A concrete printer's carriage rolls along a steel track. Ahead of its rollers, a sensor has to feel whether there is still rail below. This part holds the sensor. Take the sensor's upright axis as datum.

- Sensor: M18 inductive, 90 g, 12 mm range. Its collar rests on the part and its body reaches 44 mm down from there; a lock nut goes on from below.
- The rail's top edge is 50 mm below the collar's seat.
- The part starts from the carriage's upright steel cross plate, whose face is 194 mm from the axis and whose lower edge is 5 mm below the seat.
- A roller plate's face stands 20 mm to one side of the axis, from the cross plate to 103 mm short of the axis. The part may touch it.
- Jolts at track joints, rain, cement slurry.
- 80 a year.

The seat height leaves 6 mm between sensor and rail, half the sensor's range, so the arm mustn't sag or shake by much. A flat strip is enough: S355, 4 mm thick, 40 mm wide and 214 mm long, laser-cut, welded by its end to the cross plate and painted with the frame.

The sensor weighs about 0.9 N. At 194 mm that bends the strip by 0.05 mm, and the strip's own weight bends it as much again. Together they stress it by 4 MPa, and even a jolt of ten times their weight moves the face by only about a millimetre. The 18.5 mm hole leaves 10.75 mm of steel on each side, and 20 mm beyond the axis gives the lock nut a full seat. The 40 mm width just fits beside the roller plate. There are no bends, so the same piece serves both ends of the carriage when turned round.

The model, in build123d:

```python
"""Sensor outrigger."""

from build123d import *

SENSOR_HOLE = 18.5
Y_BRACKET = 570
BULKHEAD_T = 8
SENSOR_AT = (168, 768)
OUTRIGGER_T = 4


def patch(x0, x1, y0, y1, r=0, mode=Mode.ADD):
    with Locations(((x0 + x1) / 2, (y0 + y1) / 2)):
        if r:
            RectangleRounded(abs(x1 - x0), abs(y1 - y0), r, mode=mode)
        else:
            Rectangle(abs(x1 - x0), abs(y1 - y0), mode=mode)


def holes(points, d):
    with Locations(*points):
        Circle(d / 2, mode=Mode.SUBTRACT)


with BuildPart() as part:
    with BuildSketch():
        patch(-20, 20, Y_BRACKET + BULKHEAD_T / 2 - SENSOR_AT[1], 20)
        holes([(0, 0)], SENSOR_HOLE)
    extrude(amount=OUTRIGGER_T)

result = part.part
```
